In a toy robot with two driven wheels, this part holds one wheel's gear train and one end of both motors; a second one, turned round, meets it at the toy's middle plane. Datum: the wheel axis in that plane, with u across, v up and w outward, in mm. Size 130 motors (20.1 round, 15.1 over flats) lie at u ±8.4. The one at 8.4 has its face at w 13.5, with a boss of 6.15 × 1.7; the other's 10 mm tail reaches w 13.8, and its 2 mm shaft w 15.1. Gears on 1.5 × 12 pins at (9.2, 9.0), (0.1, 12.4) and (-7.7, 6.4) start at w 16.2, 18.5 and 21. The 3 mm axle ends at w 15.8. A lid lands at w 15, with 2.2 mm screws at (-11.6, 20.2) and (0, -13.6). Teeth push with 10 N and the axle with 16 N. 400,000 a year.

Gear centres matter most, so one moulding holds the motor's boss, all three pins and the axle's inner end. The boss has only 0.05 mm of play in its bore, because that bore sets the first mesh.

A plate of 1.5 mm carries the train. On its inner side, drafted cradles, with walls of 1.4 mm at the plate and about 1.1 mm at their ends, reach to the middle plane and hold half of each motor. The other motor's tail and shaft get their own pocket and hole. A screw well at u 4 and a boss at u -4 trade places when the part is turned round, so one mould serves both sides.

The pins are pressed into raised seats, which end 0.15 mm short of their gears and set their heights. The axle runs in a plain 3.15 mm bore with a wide lead-in. ABS is stiff enough for 10 N at the teeth, and holds pins and self-tapping screws without inserts.

One lid screw's ear, at (-11.6, 20.2), runs 4 mm in toward the gears at its full width of 7.6 mm. A round ear would meet the plate in a neck only 2.2 mm wide and 1.5 mm thick. A push of 10 N on the screwdriver, 3.6 mm out from the neck, would bend that at 43 MPa, which is about where ABS yields; the full width brings it down to 13 MPa.

The model, in build123d:

```python
"""Gear case. Half of the motors' cradle, and the plate that one gear train stands on. Two of them face each other."""

from math import acos, atan2, cos, degrees, radians, sin, tan
from build123d import *

DRAFT = 0.7
RUNNING, SEATED = 0.15, 0.1  # play on the diameter of what runs, and on each side of what is seated or bonded
LEAD_IN = 0.4  # at the mouth of the axle's bore
PILOT_D, CLEAR_D, BOSS_D = 1.8, 2.4, 4.6
WELL_D, WELL_OUTER_D, WELL_FLOOR = 4.8, 7.2, 1.6
AXLE_D = 3
AXLE_END = 15.8
AXLE_FLOAT = 0.2
MODULE = 0.5
SHIFT = 0.45
END_PLAY = 0.15
STAGES = [(8, 28), (9, 30), (9, 30), (10, 30)]  # pinion and wheel, from the motor on
LAYERS = [(16.2, 18), (18.5, 20.5), (21, 23), (24, 27)]  # the wheels pass each other with room for their end play; the last stays 0.9 clear of the motor's shaft with the wheel pushed in
MOTOR_D, MOTOR_FLATS, MOTOR_LENGTH, MOTOR_BOSS, MOTOR_TAIL = 20.1, 15.1, 25, (6.15, 1.7), (10, 2.3)  # size 130, as FA-130
MOTOR_SHAFT = (2, 9.4)
MOTOR_FLOAT = 0.2
MOTOR_PLAY = 0.05  # of its boss in the case, which sets the first mesh's centres
MOTOR_AT, FIRST_ANGLE, THIRD_ANGLE = 8.4, 85, 140
PLATE = 13.5
PLATE_TOP = 15
CASE_WALL = 1.4
PIN_D = 1.5
PIN_PRESS = 0.01
PIN_FEET = (PLATE, 14.4, 16.7)
CASE_SCREW = (4, 17)
LID_SCREWS = [(-11.6, 20.2), (0, -13.6)]


def facing(start, end):
    """A plane at start that faces end; its width runs along y if it faces along x, and else along x."""
    way = Vector(end) - Vector(start)
    return Plane(start, (0, 1, 0) if abs(way.X) > 1e-6 else (1, 0, 0), way), way.length


def post(start, end, d, draft=DRAFT):
    """A boss, pin or hole of diameter d at start, which narrows toward end by its draft."""
    plane, length = facing(start, end)
    return Solid.make_cone(d / 2, d / 2 - length * tan(radians(draft)), length, plane) if draft else Solid.make_cylinder(d / 2, length, plane)


def bar(start, end, width, height, r=0, draft=DRAFT):
    """A rib, pad or pocket of that section at start, which narrows toward end by its draft."""
    plane, length = facing(start, end)
    with BuildPart() as rib:
        with BuildSketch(plane):
            if 2 * r >= min(width, height):
                SlotOverall(max(width, height), min(width, height), rotation=90 * (height > width))
            elif r:
                RectangleRounded(width, height, r)
            else:
                Rectangle(width, height)
        extrude(amount=length, taper=draft)
    return rib.part.solid()


def polar(r, angle):
    return Vector(r * cos(radians(angle)), r * sin(radians(angle)))


def pilot(start, end):
    return post(start, end, PILOT_D, 0.55)


def gear_centres():
    """Motor, first, second and third compound gear, and axle."""
    spans = [MODULE * sum(stage) / 2 for stage in STAGES]
    motor, third = Vector(MOTOR_AT, 0), polar(spans[3], THIRD_ANGLE)
    first = motor + polar(spans[0], FIRST_ANGLE)
    across = third - first
    second = first + polar(spans[1], degrees(atan2(across.Y, across.X) - acos(across.length / 2 / spans[1])))
    return [motor, first, second, third, Vector(0, 0)]


def tip_radius(teeth):
    return MODULE * (teeth / 2 + (0.8 + SHIFT if teeth < 17 else 1 - SHIFT))


def bored(start, end, d, lead=0.15, at=(0, 0)):
    """A bore along z with a lead-in at its start, which is so much wider on each side."""
    taper = 35
    depth = lead / tan(radians(taper)) * (1 if end > start else -1)
    return post((*at, start), (*at, end), d, 0) + post((*at, start), (*at, start + 1.05 * depth), d + 2 * lead, taper)


def gear_span(k):
    """From where to where compound gear k runs on its pin."""
    return LAYERS[k][0], LAYERS[k + 1][1] + 0.1


def chamber(grown):
    """The outline round the gears."""
    circles = [(centre, tip_radius(teeth) + 0.5 + grown) for centre, teeth in zip(gear_centres()[1:], (wheel for _, wheel in STAGES))]
    circles = [circles[3], (Vector(MOTOR_AT, 0), 5 + grown), *circles[:3]]
    touches = []
    for (a, ra), (b, rb) in zip(circles, circles[1:] + circles[:1]):
        out = degrees(atan2((b - a).Y, (b - a).X) - acos((ra - rb) / (b - a).length))
        touches.append((a + polar(ra, out), b + polar(rb, out), polar(1, out + 90)))
    edges = []
    for (start, end, way), following in zip(touches, touches[1:] + touches[:1]):
        edges += [Edge.make_line(start, end), Edge.make_tangent_arc(end, way, following[0])]
    return Face(Wire(edges))


def motor_section(grown=0):
    with BuildSketch() as section:
        Circle(MOTOR_D / 2 + grown)
        Rectangle(MOTOR_FLATS + 2 * grown, 2 * MOTOR_D, mode=Mode.INTERSECT)
    return section.sketch.face()


centres, (screw_u, screw_v) = gear_centres(), CASE_SCREW
with BuildPart() as case:
    with BuildSketch(Plane.XY.offset(PLATE)):
        add(chamber(CASE_WALL))
        RectangleRounded(2 * MOTOR_AT + MOTOR_FLATS + 2 * CASE_WALL + 0.4, MOTOR_D + 2 * CASE_WALL + 0.4, 7)
        with Locations(LID_SCREWS[1], (screw_u, screw_v), (-screw_u, screw_v)):
            Circle(WELL_OUTER_D / 2 + 0.2)
        # The first lid screw stands outside the outline, so its ear runs in toward the gears at full width
        ear = Vector(*LID_SCREWS[0])
        inward = (centres[2] * 0.5 - ear).normalized() * 4
        SlotCenterPoint(ear + inward * 0.5, ear, WELL_OUTER_D + 0.4)
    extrude(amount=PLATE_TOP - PLATE)
    for side in (-1, 1):
        extrude(motor_section(CASE_WALL + 0.1).moved(Location((side * MOTOR_AT, 0, PLATE))), PLATE, dir=(0, 0, -1), taper=0.55)
    for side in (-1, 1):
        extrude(motor_section(SEATED).moved(Location((side * MOTOR_AT, 0, PLATE))), PLATE, dir=(0, 0, -1), taper=-0.55, mode=Mode.SUBTRACT)
    add(bar((-MOTOR_AT, MOTOR_D / 2, -1), (-MOTOR_AT, MOTOR_D / 2, PLATE), 6.4, 6), mode=Mode.SUBTRACT)  # the way out for the other motor's leads
    add(bored(PLATE, PLATE_TOP, MOTOR_BOSS[0] + MOTOR_PLAY, 0.3, (MOTOR_AT, 0)), mode=Mode.SUBTRACT)
    # Room for the other motor's tail, and a hole for the end of its shaft
    add([post((-MOTOR_AT, 0, PLATE), (-MOTOR_AT, 0, MOTOR_LENGTH + MOTOR_TAIL[1] + MOTOR_FLOAT - PLATE), MOTOR_TAIL[0] + 0.6, 0),
         post((-MOTOR_AT, 0, PLATE), (-MOTOR_AT, 0, PLATE_TOP), MOTOR_SHAFT[0] + 1, 0)], mode=Mode.SUBTRACT)
    # The well and the boss that screw the two cases together, and the lid's bosses
    add([post((screw_u, screw_v, PLATE), (screw_u, screw_v, 0), WELL_OUTER_D + 0.2, 0.55), post((-screw_u, screw_v, PLATE), (-screw_u, screw_v, 0), BOSS_D + 0.3, 0.55)])
    add([post((screw_u, screw_v, WELL_FLOOR), (screw_u, screw_v, PLATE_TOP), WELL_D - 0.2, -0.55), post((screw_u, screw_v, 0), (screw_u, screw_v, WELL_FLOOR), CLEAR_D, 0),
         pilot((-screw_u, screw_v, 0), (-screw_u, screw_v, 7))], mode=Mode.SUBTRACT)
    for u, v in LID_SCREWS:
        add([post((u, v, PLATE), (u, v, PLATE - 4), BOSS_D), post((u, v, PLATE_TOP), (u, v, PLATE_TOP + 1), BOSS_D, 0)])
        add(pilot((u, v, PLATE_TOP + 1), (u, v, PLATE - 4)), mode=Mode.SUBTRACT)
    # Seats for the gear pins, and the axle's inner bearing
    for k, (centre, foot) in enumerate(zip(centres[1:], PIN_FEET)):
        u, v, top = centre.X, centre.Y, gear_span(k)[0] - END_PLAY
        add([post((u, v, PLATE_TOP), (u, v, min(top, LAYERS[1][0] - 2 * END_PLAY)), 4.1), post((u, v, PLATE_TOP), (u, v, top), 3.5)])  # slimmer where the second gear passes
        add(bored(top, foot, PIN_D - PIN_PRESS, 0.3, (u, v)), mode=Mode.SUBTRACT)
    add(post((0, 0, PLATE_TOP), (0, 0, LAYERS[1][1]), AXLE_D + 2.6))
    add([bored(LAYERS[1][1], AXLE_END - AXLE_FLOAT, AXLE_D + RUNNING, LEAD_IN), post((0, 0, AXLE_END + 2), (0, 0, LAYERS[1][1]), AXLE_D + RUNNING, -DRAFT)], mode=Mode.SUBTRACT)

result = case.part
```
